Inside a moving arm tube, 29 × 44 mm clear, lies a slim air cylinder 773 mm long and held only at its ends; when the arm swings out level, the tube's near wall faces down and the 0.5 kg barrel sags and shakes toward it. This part steadies the barrel, which is 26.5 mm in diameter and centred in the tube, but the cylinder goes in afterwards from the top, and its 27 mm end cap must slide past. Holes for two M3 screws are in the near wall, which lies 22 mm from the cylinder's axis; they are 26 mm apart along the tube and 9 mm behind the axis. Allow for about 50 N at each stop and 200 pieces a year.

The space to fill is the corner between a round barrel and two flat walls. A small block of aluminium 6061, 40 mm long, sits in that corner with a hollow of 27.3 mm diameter cut along it. The end cap slides past with 0.15 mm to spare, and the barrel can then sag only about 0.4 mm before the hollow supports it, from below when the arm lies level.

The block is milled from bar. It reaches from 3 mm behind the axis almost to the rear wall, where it stops 0.1 mm short so that it can be slipped in. At the screws' line, 9 mm behind the axis, there are 11.7 mm of metal between the wall and the hollow, room for M3 threads 7 mm deep that don't break through. Spread over 40 mm of length, 50 N marks neither the barrel nor the saddle.

The part in FreeCAD (millimetres):

```python
"""Barrel saddle. Steadies the long cylinder in the tube"""

import math

import FreeCAD as App
import Part
from FreeCAD import Vector

Y = Vector(0, 1, 0)
Z = Vector(0, 0, 1)


def pair(u):
    return (-u / 2, u / 2)


PITCH = {3: 0.5, 4: 0.7, 5: 0.8, 6: 1, 8: 1.25, 10: 1.5}
CORE = {3: 2.5, 4: 3.3, 5: 4.2, 6: 5, 8: 6.8, 10: 8.5}
TUBE_T = 35
TUBE_W = 50
TUBE_WALL = 3
PLUG_T = TUBE_T - 2 * TUBE_WALL - 0.2
SADDLE_H = 40
SADDLE_X = 9
SADDLE_SCREWS = pair(26)
SMALL = dict(bore=25, tube=26.5, cap=27, front=24, rear=21, piston=24, nose=(22, 1.5, 22), rod=10, thread=(10, 1.25, 22))


def block(x, y, z):
    """A box between the given pairs of coordinates."""
    size = [abs(b - a) for a, b in (x, y, z)]
    return Part.makeBox(*size, Vector(min(x), min(y), min(z)))


def bore(shape, points, way, d, depth):
    """A flat-bottomed or through hole."""
    return shape.cut([Part.makeCylinder(d / 2, depth, p, way * -1) for p in points])


def drilled(shape, points, way, d, depth):
    """A blind hole that ends in the 140 degree point of the drill."""
    shape = bore(shape, points, way, d, depth)
    tip = d / 2 * math.tan(math.radians(20))
    return shape.cut([Part.makeCone(d / 2, 0, tip, p - way * depth, way * -1) for p in points])


def tapped(shape, points, way, size, depth):
    """A blind thread, drilled three pitches deeper."""
    shape = drilled(shape, points, way, CORE[size], depth + 3 * PITCH[size])
    return bore(shape, points, way, size, depth)


saddle = block((3, PLUG_T / 2), (-TUBE_W / 2 + TUBE_WALL, -3), pair(SADDLE_H))
saddle = bore(saddle, [Vector(0, 0, SADDLE_H / 2)], Z, SMALL["cap"] + 0.3, SADDLE_H)
saddle = tapped(saddle, [Vector(SADDLE_X, -TUBE_W / 2 + TUBE_WALL, z) for z in SADDLE_SCREWS], Y * -1, 3, 7)

result = saddle.removeSplitter()
Part.show(result)
```
